A decorative wing sweeps up and back along the left side of a walking toy, and a separate clear pane hangs behind it. Take the front crankshaft as origin, x along the wing (27 degrees above level, to the rear), y square to it and z out from the toy's middle plane: the frame offers 2.2 mm holes at (−8.2, 4.2) and (9.8, 2.6) on pads at z 17.8, and its shaft boss, about 6 mm in radius here, passes through the wing's area. Cranks turn from z 26.4 outwards, and a seated figure reaches out to about z 14.5 behind the wing; the pane is 1.4 mm thick with 2.2 mm holes at (24, 10) and (42, 10). It bears no load but handling, and 60,000 are wanted yearly.

The wing has to thread between the figure and the cranks, so I make it a thin curved skin: ABS, 1.6 mm thick, bent to a 150 mm radius. It is highest at z 23.6, which leaves 2.8 mm to the cranks. At its rear tip the inner face comes down to about 17.5, still clear of the figure.

The outline runs from x −13.4 to 56.4. A half-round notch of 6.4 mm radius straddles the shaft boss and is open below. The wing goes on from the side after the frame is closed. The border round it is sunk by 0.3 mm.

Two 4 mm posts reach from the skin to the frame's pads and end in pegs with crush ribs. Two more pegs stand 1.6 mm out of the inner face for the pane. All four point the same way, along the mould's opening, so no slides are needed.

The part in CadQuery (millimetres):

```python
"""Left wing."""

from math import cos, degrees, radians, sin, sqrt, tan
import cadquery as cq

PIN_DRAFT = 0.6  # degrees, on pins, bores and teeth
NO_DRAFT = 3  # faces no taller than this, and fits and bearings, stay square
TIGHT = 0.1  # a press fit is this much larger than its hole: small ones on four crush ribs only
RIB_WIDTH, RIB_ROOM = 0.3, 0.16  # a crush rib, and the clearance between the ribs
LEAD_IN = 0.3


def polar(radius, angle):
    return radius * cos(radians(angle)), radius * sin(radians(angle))


PEG = 2.2
POST_D = 4.4
WALKER_FACE = 17.4
WING_R = 150
WING_CREST = (20, 23.6)
WING_THICK = 1.6
WING_OUTLINE = [(-13.4, 14.9, 4.5), (-13.4, -2.8, 5), (12.4, -2.8, 1), (12.4, 6.3, 3), (56.4, 6.3, 0), (56.4, 14.3, 4)]  # x, y, corner radius
WING_NOTCH_R = 6.4
WING_POSTS, WING_PEGS, WING_RECESS = [(-8.2, 4.2), (9.8, 2.6)], [(24, 10), (42, 10)], (5.6, 2.2, (-3, 11.4))
WING_STEP, WING_STEP_R, WING_SINK = 0.6, 7.7, 0.3  # the sunken border round the bearing


def boss(d, base, top, at):
    """A round pin, d across at the level base, with draft if it is long."""
    length = abs(top - base)
    draft = PIN_DRAFT if length > NO_DRAFT else 0
    tip = d / 2 - length * tan(radians(draft))
    return (
        cq.Workplane("XZ", origin=(at[0], at[1], 0))
        .polyline([(0, base), (d / 2, base), (tip, top), (0, top)])
        .close()
        .revolve(360, (0, 0, 0), (0, 1, 0))
    )


def peg(hole, base, top, at):
    """A peg that is pressed into a hole of that size, pointing down, with four crush ribs."""
    body, crest = hole - RIB_ROOM, hole + TIGHT
    land, foot = degrees(RIB_WIDTH / crest), degrees((RIB_WIDTH + RIB_ROOM) / body)
    plane = cq.Plane(origin=(at[0], at[1], base))
    ribbed = cq.Workplane(plane).moveTo(*polar(body / 2, foot - 45))
    for rib in (45, 135, 225, 315):
        ribbed = (
            ribbed.threePointArc(polar(body / 2, rib - 45), polar(body / 2, rib - foot))
            .lineTo(*polar(crest / 2, rib - land))
            .threePointArc(polar(crest / 2, rib), polar(crest / 2, rib + land))
            .lineTo(*polar(body / 2, rib + foot))
        )
    ribbed = ribbed.close().extrude(top - base)
    envelope = cq.Workplane(plane).circle(hole / 2 + TIGHT).extrude(top - base).faces("<Z").chamfer(LEAD_IN + TIGHT)
    return ribbed.intersect(envelope)


def wing_skin(less=0):
    """What lies under the wing's curved face, or under a face that much further in."""
    centre = (WING_CREST[0], 0, WING_CREST[1] - WING_R)
    return cq.Workplane("XZ", origin=centre).circle(WING_R - less).extrude(30, both=True)


def wing_level(x, less=0):
    return WING_CREST[1] - WING_R + sqrt((WING_R - less) ** 2 - (x - WING_CREST[0]) ** 2)


base = cq.Workplane("XY", origin=(0, 0, 15))

wing = base.polyline([(x, y) for x, y, radius in WING_OUTLINE]).close().extrude(10)
for x, y, radius in WING_OUTLINE:
    if radius:
        wing = wing.edges(cq.selectors.NearestToPointSelector((x, y, 20))).fillet(radius)

notch = (
    base.moveTo(-WING_NOTCH_R, -9)
    .lineTo(-WING_NOTCH_R, 0)
    .threePointArc((0, WING_NOTCH_R), (WING_NOTCH_R, 0))
    .lineTo(WING_NOTCH_R, -9)
    .close()
    .extrude(10)
)
wing = wing.cut(notch).intersect(wing_skin()).cut(wing_skin(WING_THICK))

border = (
    base.circle(WING_STEP_R)
    .extrude(10)
    .union(base.moveTo(0, (WING_STEP - 9) / 2).rect(30, WING_STEP + 9).extrude(10))
)
length, width, at = WING_RECESS
recess = base.pushPoints([at]).slot2D(length, width).extrude(10)
for sunken in (border, recess):
    wing = wing.cut(sunken.cut(wing_skin(WING_SINK)))

for at in WING_POSTS:
    wing = wing.union(boss(POST_D - 0.4, wing_level(at[0], 1), WALKER_FACE + 0.4, at))
    wing = wing.union(peg(PEG, WALKER_FACE + 0.4, WALKER_FACE - 1.6, at))
for at in WING_PEGS:
    wing = wing.union(peg(PEG, wing_level(at[0], 1), wing_level(at[0], WING_THICK + 1.6), at))

result = wing
```
